A pilot pulls the battery plug after every flight, so the frame's own half of it needs a firm seat at the tail. Datum: frame centre, tail toward +y, roof at z 0, mm.

- Mouth of the plug at y 88.2, z 10.2, leaning back by 10°.
- Plug body 15.6 × 8.1. Ears span 27 and lie 4 to 7.8 below the mouth, with screw holes 21.8 apart.
- The solder ends point down, past the roof's rear edge, and must stay reachable.
- Two posts under the roof take M3 screws at (±13.5, 78.6). Low heads, 5.5 wide.
- The roof's two rear ears, 2 thick, stand 18.6 apart and can centre the part.
- The ears end at y 82.7. Below them, round sleeves on the posts, 8.8 wide, reach back to y 83 and up to z -2.25.
- 50 N along the plug, both ways.
- It must sit tight despite print tolerance.
- 300 a year.

The tilted pocket and undercut ears would complicate a mould, so at 300 a year the holder is printed in PA12.

The plug enters from below with 0.25 mm of play a side, and its ears meet a ceiling 4 mm thick. Plugging in pushes it down, so two thread-forming 2.2 mm screws hold the ears up. Each carries 25 N on about 3.2 mm of thread in a 1.75 mm pilot. That is short, and to be tested.

At roof level the plug's leaning axis passes 7.7 mm from the posts' screws, so 50 N bends the holder by about 385 N·mm. Webs run the 8.6 mm screw bosses out into the side walls, and gussets run them into the front wall, to take it.

Brass spacers 2 mm long carry the M3 preload. Ribs 0.3 mm high beside them are flattened by the screws and keep the holder tight. Two tabs under it centre it between the roof's ears.

The model, in CadQuery:

```python
"""Plug holder. The plug goes in from below and is screwed to the ceiling by its ears."""

import cadquery as cq

SPACER_D = 4
SPACER_L = 2
CRUSH_RIBS, CRUSH_H = (1.5, 6.4), 0.3  # between a printed piece and its plate: the screw flattens them before it meets its spacer, and so holds the piece tight
THIN_R = 0.8
PLATE_CHAMFER = 0.3
PRINT_PLAY = 0.25  # a side, round printed pieces
TAIL_POST = (13.5, 78.6)
TAIL_NOTCH = 9.3  # half the gap between the top plate's rear ears
SOFT_EDGE = 0.7
PLUG_Y, PLUG_Z, PLUG_TILT = 88.2, 10.2, 10
PLUG_W = 15.6
PLUG_H = 8.1
PLUG_R = 0.4
EAR_SPAN, EAR_FROM, EAR_TO, EAR_PITCH, EAR_HOLE = 27, 4, 7.8, 21.8, 2.4
EAR_PILOT = 1.75
EAR_PILOT_MOUTH = 0.6
HOLDER_FRONT, HOLDER_BACK, HOLDER_DEPTH, HOLDER_TOP_HALF, HOLDER_WALL = 8, 7.7, 13, 12.9, 1
HOLDER_BROW, HOLDER_BEVEL = 5.3, 4.5  # depth of the bar over the front opening; the lower back edge
BOSS_D, BOSS_H, BOSS_BORE, TAIL_CLEAR_Y = 8.6, 4, 5.9, 83.1
GUIDE, GUIDE_H = (1, 3), 1.5  # two tabs under the holder centre it between the top plate's ears
BOSS_WEB = [(13.5, 79.5), (17.7, 79.5), (14.5, 89), (13.5, 89)]  # in plan: runs each boss out into the side wall
BOSS_GUSSET, BOSS_GUSSET_X = [(76.5, 0, 0), (83, 0, 0), (83, 9, 0), (80.1, 9, 0), (79.3, 5, 4), (76.5, 3, 1.5)], (8, 12)  # (y, z): blends it into the front


def whole(half):
    """An outline from its +x half."""
    return half + [(-x, y, *r) for x, y, *r in reversed(half)]


def pair(*points):
    return [(side * x, y) for x, y in points for side in (1, -1)]


def rounded(corners, radius=THIN_R):
    """A face through the corners, each rounded by its own radius or by the common one."""
    points = [(c[0], c[1]) for c in corners]
    sketch = cq.Sketch().polygon(points + points[:1])
    for (x, y), corner in zip(points, corners):
        r = corner[2] if len(corner) > 2 else radius
        if r:
            sketch = sketch.vertices(cq.selectors.NearestToPointSelector((x, y, 0))).fillet(r).reset()
    return sketch


def crush_ribs(post):
    """A rib before and one behind each spacer at a pair of standoffs."""
    spacers = cq.Workplane("XY").pushPoints(pair(post)).circle((SPACER_D + PRINT_PLAY) / 2).extrude(-CRUSH_H)
    return cq.Workplane("XY").pushPoints(pair(post)).rect(*CRUSH_RIBS).extrude(-CRUSH_H).cut(spacers)


PLUG = cq.Plane(cq.Location((0, PLUG_Y, PLUG_Z), (-PLUG_TILT, 0, 0)))  # the plug's mouth, over the top plate

room_w, room_h, room_span = (size + 2 * PRINT_PLAY for size in (PLUG_W, PLUG_H, EAR_SPAN))
half = room_span / 2 + HOLDER_WALL
section = whole([(half, -HOLDER_DEPTH, 0), (half, -EAR_TO, 8), (HOLDER_TOP_HALF, 0)])
side = [(-HOLDER_FRONT, 0), (HOLDER_BACK, 0), (HOLDER_BACK, HOLDER_BEVEL - HOLDER_DEPTH, 3), (HOLDER_BACK - HOLDER_BEVEL, -HOLDER_DEPTH, 0), (-HOLDER_FRONT, -HOLDER_DEPTH, 0)]
ceiling = cq.Workplane(PLUG).workplane(offset=-EAR_FROM)

boss = (
    cq.Workplane("XY")
    .moveTo(*TAIL_POST)
    .circle(BOSS_D / 2)
    .extrude(BOSS_H)
    .faces(">Z")
    .edges()
    .fillet(THIN_R)
)
web = cq.Workplane("XY").polyline(BOSS_WEB).close().extrude(BOSS_H - THIN_R)
gusset = (
    cq.Workplane("YZ", origin=(BOSS_GUSSET_X[0], 0, 0))
    .placeSketch(rounded(BOSS_GUSSET))
    .extrude(BOSS_GUSSET_X[1] - BOSS_GUSSET_X[0])
)

block = (
    cq.Workplane("XZ", origin=(0, HOLDER_BACK, 0))
    .placeSketch(rounded(section))
    .extrude(HOLDER_FRONT + HOLDER_BACK)
    .intersect(cq.Workplane("YZ").placeSketch(rounded(side, SOFT_EDGE)).extrude(2 * half, both=True))
)
tail_clear = (
    cq.Workplane("XY")
    .center(0, TAIL_CLEAR_Y - HOLDER_FRONT)
    .rect(3 * half, 2 * HOLDER_FRONT)
    .extrude(-HOLDER_DEPTH)
)
holder = cq.Workplane(obj=block.val().moved(PLUG.location)).cut(tail_clear)
for piece in (boss, web, gusset):
    holder = holder.union(piece).union(piece.mirror("YZ"))

plug_room = (
    cq.Workplane(PLUG)
    .placeSketch(cq.Sketch().rect(room_w, room_h).vertices().fillet(PLUG_R))
    .extrude(-2 * HOLDER_DEPTH)
)
front_opening = (
    cq.Workplane(PLUG)
    .workplane(offset=-HOLDER_BROW)
    .center(0, -HOLDER_FRONT)
    .rect(room_w, 2 * HOLDER_FRONT)
    .extrude(-HOLDER_DEPTH)
)
holder = (
    holder.cut(plug_room)
    .cut(ceiling.rect(room_span, room_h).extrude(-HOLDER_DEPTH))
    .cut(ceiling.rect(3 * half, room_h).extrude(EAR_FROM - EAR_TO - PRINT_PLAY))
    .cut(front_opening)
)
holder = (
    holder.copyWorkplane(cq.Workplane(PLUG))
    .pushPoints(pair((EAR_PITCH / 2, 0)))
    .cboreHole(EAR_PILOT, EAR_HOLE, EAR_PILOT_MOUTH, EAR_TO)
)
holder = (
    holder.copyWorkplane(cq.Workplane("XY", origin=(0, 0, SPACER_L + HOLDER_DEPTH)))
    .pushPoints(pair(TAIL_POST))
    .cboreHole(SPACER_D + PRINT_PLAY, BOSS_BORE, HOLDER_DEPTH)
)

guides = (
    cq.Workplane("XY")
    .pushPoints(pair((TAIL_NOTCH - PRINT_PLAY - GUIDE[0] / 2, TAIL_POST[1])))
    .rect(*GUIDE)
    .extrude(-GUIDE_H)
    .faces("<Z")
    .edges()
    .chamfer(PLATE_CHAMFER)
)
result = holder.union(crush_ribs(TAIL_POST)).union(guides)
```
